This is the fixed body of a reaction wheel, four a year, and it carries the lower bearing and the motor of a 12.7 kg rotor that turns at 6,000 rpm and sees 20 g at launch. Measured up from the underside of a 6 mm base plate, which is held by four M4 screws on a 141 mm radius, the 42 × 13 mm bearing's lower face is at 50 mm, the 60 mm motor stator starts at 72, and a cover with a 270 mm bore and six M4 screws on a 143.5 mm radius lands at 54. The rotor's rim runs down to 60 mm between radii 103 and 132, a driver board under the body reaches 22 mm with its plugs, the motor's plugs must get down to it, and an M25 × 1.5 panel socket enters from the side at 25 mm; our lathe takes 300 mm.

Concentricity rules here: bearing, stator and cover share one axis at 6,000 rpm. All three seats open upward, so they're turned in one clamping from a disc of 6061-T6, 298 mm across.

The body is an inverted dish. Its 10 mm floor ends at 57 mm, 3 mm under the rotor's rim, and leaves the board its space below. A central hub rises to 84 mm round the stator, which is bonded in. The cover centres on a 269.94 mm spigot.

At 20 g, rotor thrust is 12.7 × 9.81 × 20 = 2.5 kN. It lands on a 3 mm shoulder under the bearing: 2,500 / (π × 42 × 3) = 6 MPa of shear. The shoulder's 34 mm bore lets it touch the outer ring only.

The side wall is 16 mm thick to hold both circles of M4 threads and the socket's thread. An 18 mm hole through the floor passes the motor's plugs.

The socket's 32 mm flange needs a flat. On the bare round wall it would touch only above and below its thread, and gape by 149 − √(149² − 16²) = 0.9 mm at its sides. So the socket's hole has a spot face 33 mm across and 1 mm deep; that leaves 15 mm of wall for the thread.

The part in OpenSCAD (millimetres):

```openscad
/* Wheel housing. */

$fn = 96;
WHEEL_FN = 360;  // for the large radii
EPS = 0.01;
LEAD_IN = 0.5;

function polar(r, angle) = [r * cos(angle), r * sin(angle)];

function ring(r, count, start = 0) =
    [for (k = [0 : count - 1]) polar(r, start + k * 360 / count)];

WHEEL_R = 149;
WHEEL_BASE_T = 6;
BASE_HOLES = ring(141, 4);
COVER_HOLES = ring(143.5, 6, 30);
BEARING_OD = 42;
BEARING_W = 13;
HOUSING_SHOULDER_R = 17;
LOWER_BEARING_Z = 50;
WHEEL_SPLIT = 54;
WHEEL_STATOR_Z = 72;
WHEEL_LEAD = [-60, 0];  // the motor's plugs pass the hole
WHEEL_LEAD_D = 18;
WHEEL_SOCKET_Z = 25;
WHEEL_HOUSING_PROFILE = [
    [133, WHEEL_BASE_T, LEAD_IN],
    [WHEEL_R, WHEEL_BASE_T, LEAD_IN],
    [WHEEL_R, WHEEL_SPLIT, LEAD_IN],
    [134.97, WHEEL_SPLIT],
    [134.97, WHEEL_SPLIT + 3, LEAD_IN],
    [36, WHEEL_SPLIT + 3],
    [36, WHEEL_STATOR_Z + 12, LEAD_IN],
    [30.03, WHEEL_STATOR_Z + 12, LEAD_IN],
    [30.03, WHEEL_STATOR_Z],
    [28.7, WHEEL_STATOR_Z],
    [28.7, LOWER_BEARING_Z + BEARING_W + 2],
    [BEARING_OD / 2, LOWER_BEARING_Z + BEARING_W + 2, LEAD_IN],
    [BEARING_OD / 2, LOWER_BEARING_Z],
    [HOUSING_SHOULDER_R, LOWER_BEARING_Z],
    [HOUSING_SHOULDER_R, 47],
    [133, 47]
];
SOCKET_D = 25;
SOCKET_FACE_D = 33;  // a spot face in the round wall seats the socket's flange of 32
SOCKET_FACE_DEPTH = 1;

function point(corner) = [corner[0], corner[1]];

// The point at a distance from a on the way to b.
function toward(a, b, distance) = a + (b - a) * distance / norm(b - a);

// The corners of a profile of [r, z] points; a third number is a chamfer there.
function chamfered(profile) =
    let (n = len(profile))
    [for (k = [0 : n - 1])
        let (
            corner = profile[k],
            p = point(corner),
            before = point(profile[(k + n - 1) % n]),
            after = point(profile[(k + 1) % n])
        )
        each (len(corner) == 3
            ? [toward(p, before, corner[2]), toward(p, after, corner[2])]
            : [p])
    ];

// Holes of diameter d, from height z upward (downward for a negative depth).
module holes(points, d, z, depth) {
    for (p = points)
        translate([p[0], p[1], depth > 0 ? z - EPS : z + depth])
            cylinder(d = d, h = abs(depth) + EPS);
}

// Places its children on the spot face, with z pointing out of the wall.
module wheel_socket() {
    rotate([0, 0, 20])
        translate([WHEEL_R - SOCKET_FACE_DEPTH, 0, WHEEL_SOCKET_Z])
            rotate([0, 90, 0])
                children();
}

module wheel_housing() {
    difference() {
        rotate_extrude($fn = WHEEL_FN)
            polygon(chamfered(WHEEL_HOUSING_PROFILE));

        holes(BASE_HOLES, 4, WHEEL_BASE_T, 9);
        holes(COVER_HOLES, 4, WHEEL_SPLIT, -10);
        holes([WHEEL_LEAD], WHEEL_LEAD_D, WHEEL_SPLIT + 3, -10 - EPS);

        wheel_socket() {
            cylinder(d = SOCKET_FACE_D, h = 2 * SOCKET_FACE_DEPTH);
            translate([0, 0, -20])
                cylinder(d = SOCKET_D, h = 20 + EPS);
        }
    }
}

wheel_housing();
```
